Blind end cap for the electronics housing of an underwater vehicle, one on each of 40 vehicles a year.

- The tube is anodised aluminium, 110 mm outside, with a 98 H8 bore. Its end face is the datum.
- Eight M3 threads, 10 mm deep, stand in that face on a 104 mm circle, the first at 22.5° and then every 45°. They are bare metal, and the cap must be earthed through its screws.
- Outside pressure is 30 bar, in sea water. The seal needs a second line of defence.
- The electronics tray inside starts 18 mm behind the datum.
- A round actuator, 30 mm across, ends 10 mm ahead of the datum, centred 38 mm below the tube's axis.
- Seals stick after months at sea, and the cap must still come out without levers on the sealing faces.
- Mass counts.

Pressure pushes the cap onto the tube with 3 MPa x 7,543 mm² = 22.6 kN. An 8 mm flange passes this to the tube's end face, so the screws only hold the cap in air.

It is turned from 6061, with spigot and grooves in one chucking, and anodised. The spigot is 97.95 mm across and 16 long, 2 mm short of the tray. It has two grooves for 3 mm O-rings, 2.5 mm deep to the bore, which squeezes the cord by 17%.

A hollow 80 mm wide lightens the spigot and leaves the end 12 mm thick. As a disc resting on the bore's edge it bends to 1.24 x 3 x (49/12)² = 62 MPa, low for this alloy.

The screw seats are sunk 0.5 mm and left bare, for the earth. Once the actuator is off, long screws in two M3 threads between them push on the tube's end and jack the cap out.

The part in build123d (millimetres):

```python
"""Front cap."""

import math
from build123d import *

CLEAR = {2: 2.4, 3: 3.4, 4: 4.5, 5: 5.5, 6: 6.6, 8: 9}
SLIP = 0.05
NOTCH = 6  # width of the seat of an M3 head, which is open to the rim
HULL_D = 110
HULL_BORE = 98
CAP_T, CAP_SPIGOT, CAP_CIRCLE, CAP_ANGLES = 8, 16, 52, [22.5 + 45 * k for k in range(8)]
CAP_GROOVE = (4, 2.5)
CAP_GROOVES = (-5, -11)
CAP_HOLLOW = -4
CAP_SEAT, JACK_ANGLES = 0.5, (90, 270)  # bare seats under the screws, for earth; M3 holes in which long screws jack the cap out


def polar(radius, angles):
    return [(radius * math.cos(math.radians(a)), radius * math.sin(math.radians(a))) for a in angles]


def half_section(points):
    """Half of a turned section through (r, z), or (r, z, size) where the corner is chamfered."""
    path = []
    for before, (r, z, *size), after in zip(points[-1:] + points, points, points[1:] + points[:1]):
        here = Vector(r, 0, z)
        path += [here + (Vector(p[0], 0, p[1]) - here).normalized() * size[0] for p in (before, after)] if size else [here]
    return Face(Wire.make_polygon(path))


def groove(r, z, size, play=SLIP):
    """An O-ring groove in a spigot of radius r, listed downward; its depth counts from the bore."""
    width, root = size[0], r + play / 2 - size[1]
    return [(r, z + width / 2), (root, z + width / 2), (root, z - width / 2), (r, z - width / 2)]


def screw_notches(circle, angles, top):
    """Seats for the heads of a ring of screws, open to the rim."""
    with BuildSketch(Plane.XY.offset(top)) as sketch:
        with PolarLocations(circle + NOTCH / 2, len(angles), start_angle=angles[0]):
            SlotCenterToCenter(NOTCH, NOTCH)
    return sketch.sketch


def drilled(diameter, depth):
    Cylinder(diameter / 2, depth, align=(Align.CENTER, Align.CENTER, Align.MAX), mode=Mode.SUBTRACT)


floor = CAP_HOLLOW

r = (HULL_BORE - SLIP) / 2
hollow = [(r - 9, -CAP_SPIGOT, 0.5), (r - 9, floor), (0, floor)] if floor > -CAP_SPIGOT else [(0, floor)]
with BuildPart() as part:
    revolve(half_section([(0, CAP_T), (HULL_D / 2, CAP_T, 0.3), (HULL_D / 2, 0), (r, 0), *groove(r, CAP_GROOVES[0], CAP_GROOVE), *groove(r, CAP_GROOVES[1], CAP_GROOVE), (r, -CAP_SPIGOT, 1), *hollow]))
    extrude(screw_notches(CAP_CIRCLE, CAP_ANGLES, CAP_T), -CAP_SEAT, mode=Mode.SUBTRACT)
    with Locations(*[(x, y, CAP_T) for x, y in polar(CAP_CIRCLE, CAP_ANGLES)]):
        drilled(CLEAR[3], CAP_T)
    with Locations(*[(x, y, CAP_T) for x, y in polar(CAP_CIRCLE, JACK_ANGLES)]):
        drilled(3, CAP_T)

result = part.part
```
